- Ties four tail fins together near the end of an underwater vehicle, and carries the tail's skin and tip.
- Datum: hull axis. The fins are 6.35 mm thick, every 90°. Their inner edges lie 22.2 mm out, and each has an M5 clearance hole 50 mm out.
- Midway between the fins, four skin blocks rest 51 mm from the axis in grooves 14 mm wide. An M6 screw from each reaches 10 mm inward.
- A stem 38.1 mm in diameter presses on the rear face, drawn tight by an M10 rod on the axis.
- Each fin brings up to 109 N of thrust, at 15° to the axis, and 2 N·m of torque.
- Nothing may stand out past the blocks' seats except along the fins.
- Flooded with sea water.
- Quantity: three a year.

The piece must clamp four plates, offer four threaded seats and take a rod, all in one plane. A single plate does it: 6061-T6, 12.7 mm thick, which fits the 14 mm grooves and leaves 3.3 mm of metal either side of an M6 thread in its edge.

Four forked arms, 24 mm wide, reach 58 mm out. Each slot is 6.6 mm wide and starts at 22 mm. A cross screw passes one 8.7 mm leg freely and threads into the other, so it pulls the fork shut on the fin without a nut.

Flats at 51 mm between the arms carry the skin, with M6 threads 12 mm deep. The arms' corners come to (58 + 12)/√2 = 49.5 mm in that direction, so they stay below the seats.

The middle keeps only an 11 mm hole. The slots stop 3 mm outside the stem's edge, which leaves it a whole face to press on. Laser cutting gives the outline; a jig sets the edge holes before anodising.

The part in CadQuery (millimetres):

```python
"""Aft former."""

from math import cos, radians, sin, sqrt
import cadquery as cq

QUARTERS = (45, 135, 225, 315)
RING_T = 12.7
UNF = 11.11
UNF_PITCH = 1.27
POWER_UNF = 15.88
POWER_PITCH = 1.411
FIN_SLOT = 6.6
FIN_ROOT = 80
FIN_AFT_ROOT = 22
FORK_HALF = 12
FORMERS = {"fore": (2362, 102, FIN_ROOT, 102, 130, 115), "aft": (2651, 51, FIN_AFT_ROOT, 42, 58, 50)}  # station, flats, slot, notch, tip, screw
PITCH = {3: 0.5, 4: 0.7, 5: 0.8, 6: 1, 8: 1.25, 10: 1.5, 12: 1.75, UNF: UNF_PITCH, POWER_UNF: POWER_PITCH}
CLEAR = {3: 3.4, 4: 4.5, 5: 5.5, 6: 6.6, 8: 9, 10: 11, 12: 13}
BOTH = (-1, 1)


def facing(point, way):
    """A plane at point whose z looks along way."""
    return cq.Plane(origin=point, normal=way)


def polar(r, angle, z=0):
    return (r * cos(radians(angle)), r * sin(radians(angle)), z)


def radial(r, angle, z=0):
    return facing(polar(r, angle, z), polar(1, angle))


def turned(x, y, angle):
    """The point (x, y) turned about the z axis."""
    return cq.Vector(polar(x, angle)) + cq.Vector(polar(y, angle + 90))


def bore(body, places, d, depth):
    """Plain holes, down from each place."""
    for p in places:
        body = body.cut(cq.Workplane(p).circle(d / 2).extrude(-depth))
    return body


def drilled(body, places, d, depth):
    """Blind holes that end in the drill's point."""
    body = bore(body, places, d, depth)
    for p in places:
        bottom = p.toWorldCoords((0, 0, -depth))
        body = body.cut(cq.Workplane(obj=cq.Solid.makeCone(d / 2, 0, 0.3 * d, pnt=bottom, dir=p.zDir * -1)))
    return body


def tapped(body, places, size, depth):
    """Blind threads, with the core hole two pitches deeper."""
    body = bore(body, places, size, depth)
    return drilled(body, places, round(size - PITCH[size], 1), depth + 2 * PITCH[size])


def fork_screws(radii):
    """Where screws enter the four forks that clamp the fins."""
    return [facing(turned(r, FORK_HALF, a), polar(1, a + 90)) for a in (0, 90, 180, 270) for r in radii]


def fork_holes(body, radii):
    body = bore(body, fork_screws(radii), CLEAR[5], FORK_HALF)
    return bore(body, fork_screws(radii), 5, 2 * FORK_HALF)


def former(flats, slot, notch, tip, screw, centre):
    wing = flats * sqrt(2) - notch
    corners = [turned(notch, i * wing, a) for a in (0, 90, 180, 270) for i in BOTH]
    slots = (
        cq.Workplane("XY")
        .polarArray(slot + tip / 2, 0, 360, 4)
        .rect(tip, FIN_SLOT)
        .extrude(RING_T, both=True)
    )
    plate = (
        cq.Workplane("XY")
        .polyline(corners)
        .close()
        .extrude(RING_T / 2, both=True)
        .union(cq.Workplane("XY").box(2 * tip, 2 * FORK_HALF, RING_T))
        .union(cq.Workplane("XY").box(2 * FORK_HALF, 2 * tip, RING_T))
        .cut(slots)
        .cut(cq.Workplane("XY").circle(centre / 2).extrude(RING_T, both=True))
    )
    plate = fork_holes(plate, [screw])
    return tapped(plate, [radial(flats, a) for a in QUARTERS], 6, 12)


result = former(*FORMERS["aft"][1:], CLEAR[10])
```
